Main housing of a battery device that sticks beside a wall switch and presses it. Coordinates run from the housing's centre: x across, y rearward, z up.

- An arm's neck, 7.7 wide and at z 12.1 to 14.9, with a 1.2 mm fillet under its root, travels 12 mm down through the front; stop it within 0.5 mm of overtravel. Its 14.7 mm tall head enters from inside.
- Guide the arm's slider, 12.4 wide and 3 thick, front face y -15.625. Tilt: up to 20 N per end.
- The drive enters from behind, 30.8 wide and tall, but only 25.6 wide below z -10.9. Its rails face y -12.5 and end at x ±7.325. Keep its main board, top at z 14.4, from lifting. Screws: 1.7 mm at x ±10.4, z -12.4, from y -2.4 to -15.35; 1.4 mm at x 11, z 10.7, from y -12.5 to -15.56.
- Centre a 27 mm long cell entering from behind at z -7.8. It is 15.6 across; the last 0.8 mm at its +x end is the plus button, 6 across.
- The rear cover meets y 14.25 with a 31.3 mm square lip, 2.5 long, whose sides have 1.65 mm gaps at z ±11.8; beads at x ±7.5, y 12.95 reach z ±16.05.
- 200,000 yearly.

Everything enters from the rear, so one ABS moulding with its core drawn that way does the job. Walls are 1.5 mm, and the sides lean in 0.5° toward the front. The 30.8 mm drive fits a 31.5 mm interior, making 34.5 outside.

The slot is 8.2 × 15.3: travel, neck and 0.5 mm of margin. Its ends stop the arm, and the head still passes.

Two ribs 12.65 apart guide the slider's sides. They end at y -12.5, where the drive's rails seat on them, so the slider has 3.25 mm for its 3 mm thickness. The upper screw boss is tied to one rib and holds the drive's top forward against the tilt.

Three small crush ribs overlap the drive by 0.04 mm and set its height until the screws are in. Ramps on the side walls centre the cell. They hold it to 0.3 mm toward its minus end and to 0.4 mm toward plus, where the ramp passes below the button and meets the cell's shoulder at x 12.7. The right ramp's crest is therefore at x 13.1; at 13.8, like the left one's, it would leave the shoulder 1.1 mm, and the button could catch on its contact. So far in, the ramp comes within 0.46 mm of the right screw boss, too little for the core's steel, so a web joins the two. Four shallow grooves take the cover's beads, and the core strips off them.

CAD program (CadQuery, mm):

```python
"""Shell."""

import math
import cadquery as cq

CUBE = 34.5
EDGE_R = 3
WALL = 1.5
DRAFT = 0.5  # the sides lean in toward the front
ROOM = CUBE / 2 - WALL
SEAM = CUBE / 2 - EDGE_R
SLOT_W, SLOT_LOW, SLOT_HIGH = 8.2, -0.2, 15.1
SLOT_TOP_R, SLOT_LOW_R, SLOT_EDGE_R, SILL_CHAMFER = 1, 0.5, 0.2, 0.5
FIT = 0.1  # between mouldings that nest
LEAD_IN = 0.3
BEAD_X, BEAD_W, BEAD_Y, BEAD_CATCH = 7.5, 5, 12.95, 0.3
RIB_T = 1
RIB_END = 11.3
BEARER_X, BEARER_W, BEARER_CRUSH = 3.7, 1, 0.04
BOSS_X, BOSS_Z, BOSS_D = 10.4, -12.4, 4
TOP_BOSS_X, TOP_BOSS_Z, TOP_BOSS_D = 11, 10.7, 3.2
MINUS_RAMP_X, PLUS_RAMP_X, RAMP_Z, RAMP_T = 13.8, 13.1, -11.8, 1.45  # the crests and the middle of the ribs that centre the cell; the plus end's meets the shoulder below the button
MOUNT_SCREW = 1.7
CASE_SCREW = 1.4
PILOT = 0.75
RACK_MODULE = 0.5
PINION_TEETH = 18
OUTPUT = (-7.5, 0)
PINION_R = RACK_MODULE * PINION_TEETH / 2
RACK_LINE = OUTPUT[0] - PINION_R
SLIDER_W, SLIDER_PLAY = 12.4, 0.125
SLIDER_BACK = RACK_LINE - 1.25 * RACK_MODULE
GUIDE_X, GUIDE_TOP = SLIDER_W / 2 + SLIDER_PLAY, 13.2
RAIL_Y, RAIL_T, RAIL_END = SLIDER_BACK + SLIDER_PLAY, 1.1, GUIDE_X + RIB_T
PLATE_T = 1.3
PLATE_X = 2.7
PLATE_REACH = 15.4
PLATE_HEEL = 3.1
FOOT_Y = -2.4
BEAM_LEAN = (TOP_BOSS_X - PLATE_X - PLATE_T) * math.tan(math.radians(DRAFT))  # how far draft sets back the front of the drive's beam at the top screw; the boss is longer by as much
BOARD_T, BOARD_PLAY = 0.8, 0.2
BOARD_Z = 13.6


def facing_front(y):
    """The plane at y that looks toward the arm; its own axes are x and z."""
    return cq.Workplane("XZ", origin=(0, y, 0))


def span(plane, u0, u1, v0, v1):
    """A rectangle between limits."""
    return plane.center((u0 + u1) / 2, (v0 + v1) / 2).rect(abs(u1 - u0), abs(v1 - v0))


def bore(diameter, depth, lead_in=LEAD_IN, draft=0.0):
    """The room of a hole with a chamfered mouth, from y = 0 toward the front; with draft it has its diameter at the bottom."""
    r = diameter / 2
    mouth = r + (depth - lead_in) * math.tan(math.radians(draft))
    return (
        cq.Workplane("XY")
        .polyline([(0, 0), (0, -depth), (r, -depth), (mouth, -lead_in), (mouth + lead_in, 0)])
        .close()
        .revolve(360, (0, 0, 0), (0, 1, 0))
    )


def beads(play=0.0):
    """The cover's four snap beads, with a 30 degree lead-in and a 45 degree back; with play, the shell's grooves."""
    low, high = ROOM - 2 * FIT, ROOM + BEAD_CATCH + play
    rise = high - low
    bead = (
        cq.Workplane("YZ")
        .polyline([(BEAD_Y - rise * math.sqrt(3), low), (BEAD_Y + 0.3 + rise, low), (BEAD_Y + 0.3, high), (BEAD_Y, high)])
        .close()
        .extrude(BEAD_W / 2 + 4 * play, both=True)
    )
    pair = bead.translate((-BEAD_X, 0, 0)).union(bead.translate((BEAD_X, 0, 0)))
    return pair.union(pair.mirror("XY"))


def cell_ramp(crest):
    """A rib along the right wall; its 45 degree end centres the cell before the cell reaches its contacts"""
    start = SEAM - LEAD_IN / 2
    lean = (start - (ROOM - crest) + ROOM) * math.tan(math.radians(DRAFT))
    ramp = span(
        facing_front(-ROOM), crest - lean, ROOM + 0.6, RAMP_Z - RAMP_T / 2, RAMP_Z + RAMP_T / 2
    ).extrude(-(ROOM + SEAM), taper=DRAFT)
    end = (
        cq.Workplane("XY")
        .polyline([(ROOM - 5, start - 5), (ROOM + 1, start + 1), (ROOM - 5, start + 1)])
        .close()
        .extrude(CUBE / 2, both=True)
    )
    return ramp.cut(end)


shell = (
    facing_front(SEAM)
    .rect(CUBE, CUBE)
    .extrude(SEAM + CUBE / 2, taper=DRAFT)
    .edges("not >Y")
    .fillet(EDGE_R)
)
room = (
    facing_front(SEAM)
    .placeSketch(cq.Sketch().rect(2 * ROOM, 2 * ROOM).vertices().fillet(EDGE_R - WALL))
    .extrude(SEAM + ROOM, taper=DRAFT)
    .faces("<Y")
    .edges()
    .fillet(0.8)
)
shell = shell.cut(room)
shell = shell.newObject(shell.faces(">Y").val().innerWires()[0].Edges()).chamfer(LEAD_IN)

# The slot, whose ends are the arm's hard stops
slot = (
    span(facing_front(-ROOM + 1), -SLOT_W / 2, SLOT_W / 2, SLOT_LOW, SLOT_HIGH)
    .extrude(2 * WALL)
    .edges("|Y and >Z")
    .fillet(SLOT_TOP_R)
    .edges("|Y and <Z")
    .fillet(SLOT_LOW_R)
)
shell = shell.cut(slot)
shell = shell.edges(
    cq.selectors.BoxSelector(
        (-SLOT_W / 2 - 0.1, -CUBE / 2 - 0.5, SLOT_LOW - 0.1),
        (SLOT_W / 2 + 0.1, -ROOM - WALL / 2 - 0.2, SLOT_HIGH + 0.1),
    )
).fillet(SLOT_EDGE_R)

# Its sill is bevelled inside for the root of the arm's neck
sill = (
    cq.Workplane("YZ")
    .polyline([(-ROOM, SLOT_LOW - SILL_CHAMFER), (-ROOM, SLOT_LOW + SLOT_LOW_R), (-ROOM - SILL_CHAMFER - SLOT_LOW_R, SLOT_LOW + SLOT_LOW_R)])
    .close()
    .extrude(SLOT_W / 2, both=True)
)
shell = shell.cut(sill)

# Two ribs guide the slider, and the drive's rails seat on them
for side in (-1, 1):
    shell = shell.union(
        span(facing_front(-ROOM), side * GUIDE_X, side * RAIL_END, -ROOM, GUIDE_TOP).extrude(-(ROOM + RAIL_Y))
    )

# Two ribs under the roof centre the drive and keep the main board down
for side in (-1, 1):
    shell = shell.union(
        span(
            facing_front(-ROOM),
            side * (RAIL_END + FIT),
            side * (RAIL_END + 1.5),
            BOARD_Z + BOARD_T + BOARD_PLAY,
            ROOM + 0.5,
        ).extrude(-(ROOM + RIB_END), taper=DRAFT)
    )

# Crush ribs on roof and floor set the drive's height until its three screws are in
for x, end, way in ((BEARER_X, RAIL_Y + RAIL_T, 1), (-BEARER_X, RAIL_Y + RAIL_T, 1), (BEARER_X, PLATE_HEEL, -1)):
    crest, root = way * (PLATE_REACH - BEARER_CRUSH), way * (ROOM + 0.2)
    shell = shell.union(
        facing_front(-ROOM)
        .polyline([(x - BEARER_W / 2, root), (x - FIT, crest), (x + FIT, crest), (x + BEARER_W / 2, root)])
        .close()
        .extrude(-(ROOM + end))
    )

# Screw bosses, tied to the floor and cored down to the front wall
for x in (-BOSS_X, BOSS_X):
    boss = facing_front(-ROOM).center(x, BOSS_Z).circle(BOSS_D / 2).extrude(-(ROOM + FOOT_Y + 0.05), taper=DRAFT)
    tie = span(facing_front(-ROOM), x - 0.6, x + 0.6, -ROOM - 0.2, BOSS_Z).extrude(-(ROOM + FOOT_Y + 0.05), taper=DRAFT)
    shell = shell.union(boss.union(tie))

# A web joins the right boss to the plus end's ramp, so that the core has no thin steel between them
shell = shell.union(
    span(
        facing_front(-ROOM), BOSS_X + 1, PLUS_RAMP_X + 0.5, RAMP_Z - RIB_T / 2, RAMP_Z + RIB_T / 2
    ).extrude(-(ROOM + FOOT_Y), taper=DRAFT)
)
for x in (-BOSS_X, BOSS_X):
    mouth = (x, FOOT_Y + 0.05, BOSS_Z)
    shell = shell.cut(bore(MOUNT_SCREW + FIT, 8, 0.2, DRAFT).translate(mouth))
    shell = shell.cut(bore(PILOT * MOUNT_SCREW, ROOM + FOOT_Y + 0.2, 0.2, DRAFT).translate(mouth))

# A third boss, tied to the guide rib, holds the drive's top forward against the slider's tilt
top_boss = (
    facing_front(-ROOM)
    .center(TOP_BOSS_X, TOP_BOSS_Z)
    .circle(TOP_BOSS_D / 2)
    .extrude(-(ROOM + RAIL_Y), taper=DRAFT)
)
top_tie = span(
    facing_front(-ROOM), GUIDE_X + RIB_T / 2, TOP_BOSS_X, TOP_BOSS_Z - 0.45, TOP_BOSS_Z + 0.45
).extrude(-(ROOM + RAIL_Y), taper=DRAFT)
top_pad = (
    facing_front(RAIL_Y)
    .center(TOP_BOSS_X, TOP_BOSS_Z)
    .circle(TOP_BOSS_D / 2 - FIT)
    .extrude(-BEAM_LEAN)
)
shell = shell.union(top_boss.union(top_tie)).union(top_pad)
shell = shell.cut(
    bore(PILOT * CASE_SCREW, ROOM + RAIL_Y + 0.45, 0.15, DRAFT).translate((TOP_BOSS_X, RAIL_Y + BEAM_LEAN, TOP_BOSS_Z))
)

shell = shell.union(cell_ramp(PLUS_RAMP_X))
shell = shell.union(cell_ramp(MINUS_RAMP_X).mirror("YZ"))
shell = shell.cut(beads(play=0.03))

result = shell
```
